- Holds the fixed end of the cylinder that pushes out a crane boom's first extension.
- Datum: the boom's middle plane and its roof.
- The boom is a box 139.7 mm wide with 6.35 mm walls; its corners are rounded outside with a radius of 18.35 mm. On its near side a 12.7 mm plate lies against the wall; under this piece it is level with the roof. Against the mouth side of this piece it rises 20.4 mm above the roof, and is 41.5 mm long at the roof's level; it is welded on there.
- The cylinder's axis runs 70 mm to the near side and 42.4 mm above the roof. An M16 screw along that axis holds its rod.
- Force: 41.2 kN along the boom, pushing towards its heel.
- Two ribs, 9.53 mm thick and 70 mm long on the roof, stand against the mouth side, their near faces 34 mm to the near side and 6 mm to the far side of the middle.
- Outdoors.
- 20 a year.

The force acts 42.4 mm above the roof, so the piece is a short upright bracket, bent about its foot. It is laser cut from 19.05 mm S355.

The foot is 106.5 mm wide, but 18.35 mm of that bridges the boom's rounded corner, which leaves 88.2 mm. By itself it would see 41,200 × 42.4 / (88.2 × 19.05² / 6) = 327 MPa with the force spread evenly, and S355 of this thickness yields at 345 MPa. The force is not spread evenly: it acts 12.5 mm from the near end, where the foot alone would yield. It needs the raised part of the side plate, right under the rod. Welded together, the two make a section 12.7 mm thick and 19.05 + 41.5 = 60.5 mm long, which would see 41,200 × 42.4 / (12.7 × 60.5² / 6) = 225 MPa if it took all the bending. The two ribs take part of it. The welds to the raised part and to the ribs thus carry load, and none may be left out. The raised part ends 22 mm below the force, and above it the 19.05 mm plate bends alone. If only a strip 45 mm wide took that, centred on the rod and reaching to the near edge, it would see 41,200 × 22 / (45 × 19.05² / 6) = 333 MPa. That is below yield but with little margin.

The foot starts at the outer face of the side plate, 82.5 mm from the middle, and ends 24 mm beyond it. It thus stands on the side plate, right below the cylinder, and on the flat of the roof beyond the rounded corner, and both ribs find a place against it.

Round the 17.5 mm screw hole the outline has a radius of 30 mm.

The model, in build123d:

```python
"""Anchor. x runs from the boom's middle plane to the far side, y up, with the roof at y = BOOM_TOP (272.6), and z towards the boom's mouth."""

import math
from build123d import *

T13 = 12.7
T19 = 19.05
CLEARANCE = {3: 3.4, 4: 4.5, 5: 5.5, 6: 6.6, 8: 9, 10: 11, 12: 13.5, 14: 14.5, 16: 17.5, 20: 21}
BOOM_V0 = 63
BOOM_H = 209.6
BOOM_W = 139.7
BOOM_TOP = BOOM_V0 + BOOM_H
TELE_V = 315
TELE_Y = 70


def joined(stretches):
    """A face from its corners in turn; each is one point, or the start, middle and end of an arc."""
    edges = []
    for here, following in zip(stretches, stretches[1:] + stretches[:1]):
        if len(here) == 3:
            edges.append(Edge.make_three_point_arc(*here))
        if (following[0] - here[-1]).length > 1e-6:
            edges.append(Edge.make_line(here[-1], following[0]))
    face = Face(Wire(edges))
    return face if face.normal_at().Z > 0 else -face


def belt(*circles):
    """The face inside a band laid anticlockwise round circles (x, y, radius); a negative radius is a hollow, none a corner."""
    circles, ways, stretches = [(*c, 0)[:3] for c in circles], [], []
    for (x0, y0, r0), (x1, y1, r1) in zip(circles, circles[1:] + circles[:1]):
        ways.append(math.atan2(y1 - y0, x1 - x0) - math.acos((r0 - r1) / math.hypot(x1 - x0, y1 - y0)))
    for k, (x, y, r) in enumerate(circles):
        sweep = (ways[k] - ways[k - 1]) % math.tau - (math.tau if r < 0 else 0)
        stretches.append([Vector(x + r * math.cos(a), y + r * math.sin(a)) for a in (ways[k - 1] + sweep * f for f in ((0, 0.5, 1) if r else (0,)))])
    return joined(stretches)


def discs(d, points):
    """Circles of diameter d, to cut as holes."""
    return [Face(Wire.make_circle(d / 2, Plane((x, y, 0)))) for x, y in points]


with BuildPart() as anchor:
    with BuildSketch():
        add(belt((-TELE_Y, TELE_V, 30), (-BOOM_W / 2 - T13, BOOM_TOP), (24, BOOM_TOP), (14, TELE_V + 10, 10)))
        add(discs(CLEARANCE[16], [(-TELE_Y, TELE_V)]), mode=Mode.SUBTRACT)
    extrude(amount=T19)

result = anchor.part
```
